- **Job:** cover one half of a downward-looking infrared sensor on a cleaning robot, against dust and mop water. The emitter and the receiver each have an opening of their own, with an opaque wall between them.
- **Opening:** 11.8 x 7.4 with 1 mm corners, 1.5 deep from below up to a ledge. The ledge is 0.8 wide on three sides; there is none along the dividing wall.
- **Light:** infrared must pass, and the inside should not show.
- **Exposure:** the surrounding face is 15 mm above the floor and may scrape over sills, so the part must lie below flush.
- **Fit:** the same part must serve both halves, turned round.
- **Number:** 300,000 a year, six in each robot.

A flat pane does all of this. PC can be tinted dark and still pass infrared, and it does not chip when grit hits it. At 300,000 a year it is injection moulded.

It is 1.2 thick, so in a 1.5 deep seat it stays 0.3 inside the surface and nothing scrapes it. The width is 7.2, which leaves 0.1 on each side and 0.7 resting on each long ledge.

The length is 11.1, not the 11.6 that the same play would allow. The gate is on one short end, and its stub needs room. That end goes away from the dividing wall, with 0.6 free; the clean end stands 0.1 from the wall, where no ledge lies behind the gap and a wide one would let in dust and water. The glue must fill that 0.1 too.

The outline is symmetrical with 1 mm corners, so one pane fits either half.

The part in FreeCAD (millimetres):

```python
"""Drop lens. A pane that passes infrared, glued against its ledge from below."""

import FreeCAD as App
import Part
from FreeCAD import Vector

GATE_SINK = 0.6
DROP_WINDOW = (25, 7.4)
DIVIDER = 1.4
PANE_T = 1.2

PANE = ((DROP_WINDOW[0] - DIVIDER) / 2 - 0.1 - GATE_SINK, DROP_WINDOW[1] - 0.2)  # its outer end leaves room for its gate

pane = Part.makeBox(PANE[0], PANE[1], PANE_T, Vector(-PANE[0] / 2, -PANE[1] / 2, 0))
corners = [e for e in pane.Edges if e.BoundBox.ZLength > PANE_T / 2]

result = pane.makeFillet(1, corners)
Part.show(result)
```
